- Carries the idler of a drive belt on the inner face of a table beam, and slides along the beam to tension the belt.
- Datum: the idler's axis and the beam's face.
- Two 8 mm slots run along the beam, 63 and 103 mm above the axis, with M6 nuts. The beam's lower edge is 43 mm above the axis.
- The idler turns on an M8 screw. Its hub starts 12 mm off the beam's face and the belt's middle is 22 mm off.
- A tensioning screw pushes level on the plate's edge, 83 mm above the axis and 5 mm off the beam.
- A table leg stands 55 mm beyond the axis in the direction of tensioning.
- Belt pull on the axis: up to 500 N, along the beam.
- Foam dust, indoors.
- 400 pieces a year.

The axis hangs below the beam, so the belt's pull turns the plate as well as dragging it: 500 N x 83 mm = 41.5 N m. Four M6 screws, 50 mm apart along the beam and 40 mm across it, lie 32 mm from their common middle and take about 325 N each from this moment. Clamping friction holds that, while the tensioning screw backs up the direct pull.

The plate is milled from 6061 and left bare. At 10 mm thick it gives the M8 screw a full thread straight in the plate, and the tensioning screw meets the middle of its edge. It also leaves 2 mm for a spacer under the idler's hub.

It is 80 mm wide, so 15 mm of travel remains before the leg. It reaches from 20 mm below the axis to 116 mm above it, 13 mm past the upper screws. The corners are rounded to 5 mm.

CAD program (build123d, mm):

```python
"""Idler plate, drawn lying on the beam's face at z = 0. The idler's axis is Z; on the table, the plate's +Y points up."""

import math
from collections import namedtuple
from build123d import *

UP, DOWN, FORE, AFT = (0, 0, 1), (0, 0, -1), (-1, 0, 0), (1, 0, 0)  # fore is the control end
NEAR, FAR = SIDES = (-1, 1)
BOTH = (-1, 1)
PITCH = {3: 0.5, 4: 0.7, 5: 0.8, 6: 1, 8: 1.25, 12: 1.75}
CLEAR = {3: 3.4, 4: 4.5, 5: 5.5, 6: 6.6, 8: 9}
STANDING = (Align.CENTER, Align.CENTER, Align.MIN)
Bore = namedtuple("Bore", "at along d depth tapped reamed", defaults=(False, False))


def grid(xs, ys):
    return [(x, y) for x in xs for y in ys]


def corners(width, height):
    return grid((-width / 2, width / 2), (-height / 2, height / 2))


def row(count, pitch):
    return [(k - (count - 1) / 2) * pitch for k in range(count)]


def from_top(points, z, d, depth, tapped=False, reamed=False):
    return [Bore((x, y, z), DOWN, d, depth, tapped, reamed) for x, y in points]


def out(side):
    return (0, side, 0)


CELL = 40
HALF, WIDE = CELL / 2, 2 * CELL
SLOT_LIP = 4.3
CORE_D = 6.8
CORE_TAP = 22
KEY_HOLE, SINK = 6.5, {3: 6, 4: 8, 6: 11}  # way for a hexagon key; counterbores
CORES = (-HALF, HALF)
SLIM = 60  # profile 40 x 60, with one slot in each face
LENGTH, WIDTH = 2600, 1200
SIDE_Y = WIDTH / 2
UPPER_Z, LOWER_Z = 670, 210  # middles of the beams
BAY_TOP = UPPER_Z - CELL
BAY_BOTTOM = LOWER_Z + CELL
SIDE_BEAM, END_BEAM, CROSS_BEAM = LENGTH - 2 * CELL, WIDTH - 2 * WIDE, WIDTH - 2 * CELL
FOOT_PLATE_Z = 60
FOOT_PLATE_T = 4
LEG_Z = FOOT_PLATE_Z + FOOT_PLATE_T
LEG, STUB = BAY_TOP - LEG_Z, LOWER_Z - CELL - LEG_Z
CROSS_ZS = (LOWER_Z - HALF, UPPER_Z + HALF)
BEARER_XS = row(5, 430)
PROP_XS, PROP_Y, PROP = BEARER_XS[::2], 420, CROSS_ZS[1] - CROSS_ZS[0] - CELL
PANEL_T = 1
SIDE_PANEL_H = 338
FRONT_PANEL_W = 286
PANEL_PLAY = 1  # a panel stands on the lower beam; at its other edges it has this gap, with a washer in it at each screw
SIDE_PANEL_W, REAR_PANEL_W, END_PANEL_H = SIDE_BEAM - 2 * PANEL_PLAY, END_BEAM - 2 * PANEL_PLAY, BAY_TOP - BAY_BOTTOM - PANEL_PLAY
STAY_T = 4
STAY_SCREW = 22
STAY_H = CELL + SIDE_PANEL_H - PANEL_T  # from the lower beam's middle to the side panel's top flange
TRAY_FROM = -900
TRAY_TO = 1180
TRAY_W = 70
TRAY_T = 2
TRAY_SCREW = 14
TRAY_X, TRAY_Y = (TRAY_FROM + TRAY_TO) / 2, PROP_Y + HALF + TRAY_W / 2
TIE_HOLE, TIE_HOLES = 5.5, grid(row(9, 250), row(2, 54))  # the cables are tied down through the tray's floor
RAIL_W = 45
RAIL_OFF = CELL - RAIL_W / 2  # from the beam's middle: the rail's foot is flush with the beam's edge
RAIL_ZS = (LOWER_Z - RAIL_OFF, UPPER_Z + RAIL_OFF)
BLOCK_FACE = 50
BLOCK_PITCH = 35
TOWER_X, TOWER_W, POST_BOTTOM, POST_TOP = -350, 330, 160, 2100
POST, TIE = POST_TOP - POST_BOTTOM, TOWER_W - 2 * WIDE
TOWER_Y, TOWER_MID = SIDE_Y + BLOCK_FACE + HALF, TOWER_X + TOWER_W / 2
POST_XS = (TOWER_X + CELL, TOWER_X + TOWER_W - CELL)
STIFFENER_X = POST_XS[1] - CELL  # fore face of the rear posts
SLIM_X = STIFFENER_X + SLIM / 2  # the far tower's rear post is the slim one
POST_SLOT_XS = {NEAR: [x + c for x in POST_XS for c in CORES], FAR: [POST_XS[0] + c for c in CORES] + [SLIM_X]}
TIE_ZS = (365, POST_TOP - CELL)
ANGLE_T = 6
ANGLE_POST_HOLE = 55
ANGLE_ARM_HOLE = 35
ARM_Z = 604
ARM_T = 6
ARM_NOSE = 50
ARM_SCREW_XS = [x - TOWER_MID for x in POST_SLOT_XS[NEAR]]
ANGLE_SCREWS = {s: [s * (x - TOWER_MID) for x in POST_SLOT_XS[s]] for s in SIDES}  # the angle is drilled to fit either tower
SADDLE_YS = (530, 612)
SADDLE_SCREWS = ((-15, 0), (15, 0))
BUFFER = 20
X_RANGE = (BUFFER + ARM_NOSE - SIDE_BEAM / 2 - TOWER_X, SIDE_BEAM / 2 - BUFFER - TOWER_W - TOWER_X)
MOTOR_SCREWS = corners(47.14, 47.14)
BELT_Y = 538
BELT_T = 1.65
BELT_PULLEY_D = 30.7
DRIVE_Z = ARM_Z - BELT_T - BELT_PULLEY_D / 2
PLATE_W, PLATE_T, PLATE_R = 80, 10, 5
IDLER_PLATE = (-20, 116)
PILLAR_L = 62
PILLARS = grid((-31, 31), (-45, 33))
SPIGOT_D = 9
SPIGOT_L = 3.5
HANGER_SCREWS = grid((-25, 25), [UPPER_Z + c - DRIVE_Z for c in CORES])
JACK_W = 20
CLAMP_SCREWS = corners(56, 28)
CHAIN_Y = 485
CHAIN_X = TOWER_MID + sum(X_RANGE) / 2
CHAIN_SCREWS = ((0, -17), (0, 17))
BASE_SEAT = 15
BASE_BOTTOM = 735
BASE_SCREW_IN = 8
BASE_SCREW_YS = (-7, 7)
DOWEL_D = 4
DOWEL_IN = 9
DOWEL_PLAY = 0.02
DOWEL_YS = (-15, 15)
BASE = POST_TOP - BASE_BOTTOM
GUIDE_L = 1325
GUIDE_Z = 740
GUIDE_HOLES = [GUIDE_L / 2 + z for z in row(53, 25)]
SLIDER_H = 13
SLIDER_SCREWS = corners(20, 20)
SLIDER_DROP = 52
SCREW_OUT = 45
NUT_CIRCLE = 38
NUT_SCREWS = corners(*[NUT_CIRCLE * math.cos(math.radians(45))] * 2)
CLEAT_ROWS = (-21, 21)
CLEAT_ZS = {NEAR: (960, 1355, 1945), FAR: (960, 1510, 1945)}
MOUNT_W = 56
MOUNT_H = 56
MOUNT_Z = 2088
LUG_T = 10
LUG_Z = POST_TOP - MOUNT_Z
CAP_SCREWS = corners(38, 38)
COUPLING_Z = 25
COUPLING_SCREWS = (5, 18)
END_PLATE_T = 10
CARRIAGE_W = 50
CARRIAGE_T = 39
CARRIAGE_BACK = BASE_SEAT + SLIDER_H
CARRIAGE_AXIS, SLIDER_GRIP = SCREW_OUT - CARRIAGE_BACK, 5
FLAG_DROP = 28
FLAG_SCREWS = (37, 53)
INSULATOR_H, INSULATOR_T, INSULATOR_GRIP, INSULATOR_SCREWS = 72, 20, 8, ((-18, 0), (18, 0))
HEAD_SCREWS = corners(36, 30)
WIRE_OFF = 14
ROD_D = 8
EYELET_D = 4
EYELET_PRESS = 0.02
SPOOL_CORE = 80
SPOOL_FLANGE = 4
SPOOL_L = 25
SPOOL_EYE = 2  # the wire's end is hooked through the flange
PIVOT_BLOCK_T = 8


def core_taps(length, cores=CORES):
    return [Bore((x, 0, e * length / 2), (0, 0, -e), 8, CORE_TAP, True) for e in BOTH for x in cores]


def flange_holes(width, height, left=(), right=(), bottom=(), top=(), up=HALF, d=CLEAR[5], t=PANEL_T):
    return ([Bore((e * width / 2, y, up), (-e, 0, 0), d, t) for e, ys in zip(BOTH, (left, right)) for y in ys]
            + [Bore((x, e * height / 2, up), (0, -e, 0), d, t) for e, xs in zip(BOTH, (bottom, top)) for x in xs])


def post_holes(width, slot):
    """The X blocks' bolts through one slot, and ways for the key to the ties' screws."""
    bolts = [z - POST_MID for z in BLOCK_BOLT_ZS]
    return ([Bore((slot, e * HALF, z), (0, -e, 0), SINK[6], SLOT_LIP) for z in bolts for e in BOTH] + [Bore((slot, HALF, z), (0, -1, 0), CLEAR[6], CELL) for z in bolts]
            + [Bore((width / 2, 0, z + c - POST_MID), FORE, KEY_HOLE, width) for z in TIE_ZS for c in CORES])


def tray_holes(side):
    """Screws in the inner wall, ways for their key in the outer one; chain end and cable ties in the floor."""
    return ([Bore((x - TRAY_X, e * TRAY_W / 2, TRAY_SCREW), out(-e), d, TRAY_T) for e, d in ((-side, CLEAR[5]), (side, KEY_HOLE)) for x in PROP_XS]
            + [Bore((x + CHAIN_X - TRAY_X, y + side * (CHAIN_Y - TRAY_Y), 0), UP, CLEAR[4], TRAY_T) for x, y in CHAIN_SCREWS]
            + [Bore((x, y, 0), UP, TIE_HOLE, TRAY_T) for x, y in TIE_HOLES])


POST_MID, LEG_MID, BASE_MID = POST_BOTTOM + POST / 2, LEG_Z + LEG / 2, BASE_BOTTOM + BASE / 2
BLOCK_BOLT_ZS = [z + dz for z in RAIL_ZS for dz in row(2, BLOCK_PITCH)]
BASE_SCREWS = [(SCREW_OUT - BASE_SCREW_IN, y) for y in BASE_SCREW_YS]
BASE_DOWELS = [(SCREW_OUT - BASE_SCREW_IN, y) for y in DOWEL_YS]
GUIDE_SCREWS = GUIDE_HOLES[::4]
SPIGOT_SEATS = from_top(PILLARS, PLATE_T, SPIGOT_D, SPIGOT_L + 1, reamed=True)
HOLES = {
    "Leg": core_taps(LEG)
    + [Bore((HALF, HALF, LOWER_Z + c - LEG_MID), (0, -1, 0), KEY_HOLE, CELL) for c in CORES]
    + [Bore((CELL, 0, LOWER_Z + c - LEG_MID), FORE, KEY_HOLE, WIDE) for c in CORES],
    "Stub leg": core_taps(STUB),
    "Side beam": core_taps(SIDE_BEAM)
    + [Bore((HALF, HALF, z), (0, -1, 0), KEY_HOLE, CELL) for z in BEARER_XS]
    + [Bore((CELL, 0, c), FORE, KEY_HOLE, WIDE) for c in CORES],
    "Upper end beam": [Bore((CELL, 0, e * (SIDE_Y - CELL) + c), FORE, KEY_HOLE, WIDE) for e in BOTH for c in CORES]
    + [Bore((c, HALF, e * (SIDE_Y - HALF)), (0, -1, 0), KEY_HOLE, CELL) for e in BOTH for c in CORES],
    "Lower end beam": core_taps(END_BEAM),
    "Cross beam": core_taps(CROSS_BEAM, [0]) + [Bore((HALF, 0, e * PROP_Y), FORE, KEY_HOLE, CELL) for e in BOTH],
    "Upright": core_taps(PROP, [0]),
    "Post": post_holes(WIDE, -HALF),
    "Slim post": post_holes(SLIM, 0),
    "Tie": core_taps(TIE),
    "Side panel": flange_holes(SIDE_PANEL_W, SIDE_PANEL_H, row(2, 240), row(2, 240), row(4, 600)),
    "Front panel": flange_holes(FRONT_PANEL_W, END_PANEL_H, right=row(2, 240), bottom=[-60], top=[-60]),
    "Inlet panel": flange_holes(FRONT_PANEL_W, END_PANEL_H, left=row(2, 240), bottom=[60], top=[60]),
    "Rear panel": flange_holes(REAR_PANEL_W, END_PANEL_H, [0], [0], row(2, 500), row(2, 500)),
    "Panel stay": [Bore((0, c, STAY_SCREW), AFT, CLEAR[6], STAY_T) for c in CORES] + [Bore((-HALF, STAY_H, STAY_SCREW), (0, -1, 0), CLEAR[5], STAY_T)],
    "Near tray": tray_holes(NEAR),
    "Far tray": tray_holes(FAR),
    "Arm angle": [Bore((0, ANGLE_POST_HOLE, z), AFT, CLEAR[6], ANGLE_T) for z in sorted({*ANGLE_SCREWS[NEAR], *ANGLE_SCREWS[FAR]})]
    + [Bore((ANGLE_ARM_HOLE, 0, z), (0, 1, 0), CLEAR[5], ANGLE_T) for z in ARM_SCREW_XS],
    "Drive arm": from_top(grid(ARM_SCREW_XS, [-ANGLE_ARM_HOLE]) + [(x, y + BELT_Y - TOWER_Y + HALF) for x, y in CLAMP_SCREWS], ARM_T, 5, ARM_T, True)
    + from_top([(x, y - TOWER_Y + HALF) for y in SADDLE_YS for x, _ in SADDLE_SCREWS], ARM_T, 4, ARM_T, True),
    "Drive plate": from_top(PILLARS + HANGER_SCREWS, PLATE_T, CLEAR[6], PLATE_T) + SPIGOT_SEATS,
    "Motor plate": from_top(PILLARS, PLATE_T, CLEAR[6], PLATE_T) + SPIGOT_SEATS,
    "Idler plate": from_top(HANGER_SCREWS, PLATE_T, CLEAR[6], PLATE_T) + from_top([(0, 0)], PLATE_T, 8, PLATE_T, True),
    "Jack block": from_top(grid([0], CORES), PLATE_T, CLEAR[6], PLATE_T) + [Bore((JACK_W / 2, 0, PLATE_T / 2), FORE, 5, JACK_W, True)],
    "Pillar": [Bore((0, 0, 0), UP, 6, 16, True), Bore((0, 0, PILLAR_L + 2 * SPIGOT_L), DOWN, 6, 16, True)],
    "Lift base": [Bore((-BASE_SCREW_IN, y, e * BASE / 2), (0, 0, -e), 5, 12, True) for e in BOTH for y in BASE_SCREW_YS]
    + [Bore((-BASE_SCREW_IN, y, e * BASE / 2), (0, 0, -e), DOWEL_D - DOWEL_PLAY, DOWEL_IN + 2, reamed=True) for e in BOTH for y in DOWEL_YS]
    + [Bore((-BASE_SEAT, 0, GUIDE_Z + z - BASE_MID), AFT, 3, 8, True) for z in GUIDE_SCREWS]
    + [Bore((-BASE_SCREW_IN, e * HALF, z + dz - BASE_MID), (0, -e, 0), 4, 8.5, True) for e in BOTH for z in sorted({*CLEAT_ZS[NEAR], *CLEAT_ZS[FAR]}) for dz in CLEAT_ROWS],
    "Motor mount": from_top(MOTOR_SCREWS, MOUNT_H, 4, 9, True) + [Bore((x, y, LUG_Z), UP, CLEAR[5], LUG_T) for x, y in BASE_SCREWS]
    + [Bore((x, y, LUG_Z), UP, DOWEL_D + DOWEL_PLAY, LUG_T, reamed=True) for x, y in BASE_DOWELS]
    + [Bore((x, y, 0), UP, 4, 12, True) for x, y in CAP_SCREWS] + [Bore((MOUNT_W / 2, 0, COUPLING_Z + z), FORE, KEY_HOLE, 14) for z in COUPLING_SCREWS],
    "End plate": from_top(BASE_SCREWS, END_PLATE_T, CLEAR[5], END_PLATE_T) + from_top(BASE_DOWELS, END_PLATE_T, DOWEL_D + DOWEL_PLAY, END_PLATE_T, reamed=True),
    "Carriage": from_top([(x, y - SLIDER_DROP) for x, y in SLIDER_SCREWS], CARRIAGE_T, SINK[3], CARRIAGE_T - SLIDER_GRIP)
    + [Bore((x, y - SLIDER_DROP, 0), UP, CLEAR[3], SLIDER_GRIP + 1) for x, y in SLIDER_SCREWS]
    + from_top([(x, y - INSULATOR_H / 2) for x, y in INSULATOR_SCREWS], CARRIAGE_T, 4, 10, True)
    + [Bore((x, 0, CARRIAGE_AXIS + z), (0, -1, 0), 5, 12, True) for x, z in NUT_SCREWS if z > 0]
    + [Bore((e * NUT_CIRCLE / 2, 0, CARRIAGE_AXIS), (0, -1, 0), 5, 12, True) for e in BOTH]
    + [Bore((e * CARRIAGE_W / 2, -FLAG_DROP, u - CARRIAGE_BACK), (-e, 0, 0), 3, 6, True) for e in BOTH for u in FLAG_SCREWS],
    "Insulator": from_top(INSULATOR_SCREWS, INSULATOR_T, CLEAR[4], INSULATOR_T) + from_top(INSULATOR_SCREWS, INSULATOR_T, SINK[4], INSULATOR_T - INSULATOR_GRIP)
    + from_top(HEAD_SCREWS, INSULATOR_T, 5, 13.5, True),
    "Contact rod": [Bore((0, 0, 0), UP, 4, 7, True), Bore((0, ROD_D / 2, WIRE_OFF), (0, -1, 0), EYELET_D - EYELET_PRESS, ROD_D, reamed=True)],
    "Spring anchor": [Bore((0, 0, 0), UP, 6, 8, True)],
    "Spool": from_top([(SPOOL_CORE / 2 + SPOOL_EYE, 0)], SPOOL_L, SPOOL_EYE, SPOOL_FLANGE),
    "Pivot block": from_top([(0, 0)], PIVOT_BLOCK_T, 8, PIVOT_BLOCK_T, True),
}


def at(point, z=UP, x=None):
    return Plane(origin=point, z_dir=z, x_dir=x).location


def plate(across, along, radius, z0, z1):
    """A rectangle with round corners; each size is a width about the origin, or its two edges."""
    (x0, x1), (y0, y1) = [size if isinstance(size, tuple) else (-size / 2, size / 2) for size in (across, along)]
    with BuildSketch(Plane.XY.offset(z0)) as outline:
        with Locations(((x0 + x1) / 2, (y0 + y1) / 2)):
            RectangleRounded(x1 - x0, y1 - y0, radius)
    extrude(outline.sketch, z1 - z0)


def tap_drill(size):
    return CORE_D if size == 8 else round(size - PITCH[size], 2)


def drill(holes):
    """Cuts a hole table. Tapped holes are drilled three pitches past their thread."""
    cuts = {}
    for h in holes:
        cuts.setdefault((h.d, h.depth), []).append(at(h.at, h.along))
        if h.tapped:
            cuts.setdefault((tap_drill(h.d), h.depth + 3 * PITCH[h.d]), []).append(at(h.at, h.along))
    for (d, depth), places in cuts.items():
        with Locations(*places):
            Cylinder(d / 2, depth, align=STANDING, mode=Mode.SUBTRACT)


with BuildPart() as piece:
    plate(PLATE_W, IDLER_PLATE, PLATE_R, 0, PLATE_T)
    drill(HOLES["Idler plate"])

result = piece.part
```
